Event rules say the drum on our little combat robot must be locked whenever it's outside the arena. Please design the thing that does it, to be pushed in and pulled out by hand from the robot's right side.

Going inward from the outer face, in mm, there is a 3.6 square hole from 0 to 10, then a 3.3 square hole in line with it from 10 to 18. The drum's end starts at 19.5. It has a notch there, 4 wide and 6 deep, with 3.9 of room radially, at a radius of 10.1.

If someone starts the motor by mistake, it turns the drum with 0.027 N m. The lock mustn't fall out when the robot is carried or turned over, even if the inner hole comes out 0.3 too wide. It should be easy to spot. Ten a year.

The motor can press on the pin with only 0.027 / 0.0101 = 2.7 N, so a 3 mm square pin in printed ABS is strong enough. It is 25 mm long and reaches 5.5 mm into the drum's notch.

Holding it in place is the harder part, because a plain pin would drop out of a wide hole. A slit 19 mm long splits the shank into two thin bows, 0.9 mm thick near the slit's ends. They bulge to 3.7 mm where they sit in the 3.3 mm hole, so each is squeezed by 0.2 mm. In a hole printed 0.3 mm too wide they still grip. I estimate a pull of about 2 N.

The pin is printed lying flat, so the layers run along the bows and they don't split when they flex. The tip is tapered to find the holes, and a 12 x 6 mm flag gives the fingers a grip. Orange makes it easy to see.

CAD program (build123d, mm):

```python
"""Weapon lock. Stays in whenever the robot is outside the arena"""

from build123d import *

LOCK_W = 3
LOCK_PLAY = 0.3
LOCK_L, LOCK_FLAG = 25, (12, 6)
LOCK_SLIT, LOCK_BOW_AT, LOCK_BOW = (1.2, 19), 13, 0.2  # its two thin bows are drawn free; the 3.3 mm inner hole squeezes each by LOCK_BOW

half, bow = LOCK_W / 2, (LOCK_W + LOCK_PLAY) / 2 + LOCK_BOW
side = [(half - 0.7, LOCK_L), (half, LOCK_L - 2), (half, LOCK_BOW_AT + 3), (bow, LOCK_BOW_AT + 1), (bow, LOCK_BOW_AT - 1), (half, LOCK_BOW_AT - 3), (half, 0)]
with BuildPart() as lock:
    with BuildSketch():
        Polygon(*side[::-1], *[(-x, y) for x, y in side], align=None)
        RectangleRounded(*LOCK_FLAG, 2, align=(Align.CENTER, Align.MAX))
        with Locations((0, LOCK_BOW_AT)):
            SlotOverall(*LOCK_SLIT[::-1], rotation=90, mode=Mode.SUBTRACT)
    extrude(amount=half, both=True)

result = lock.part
```
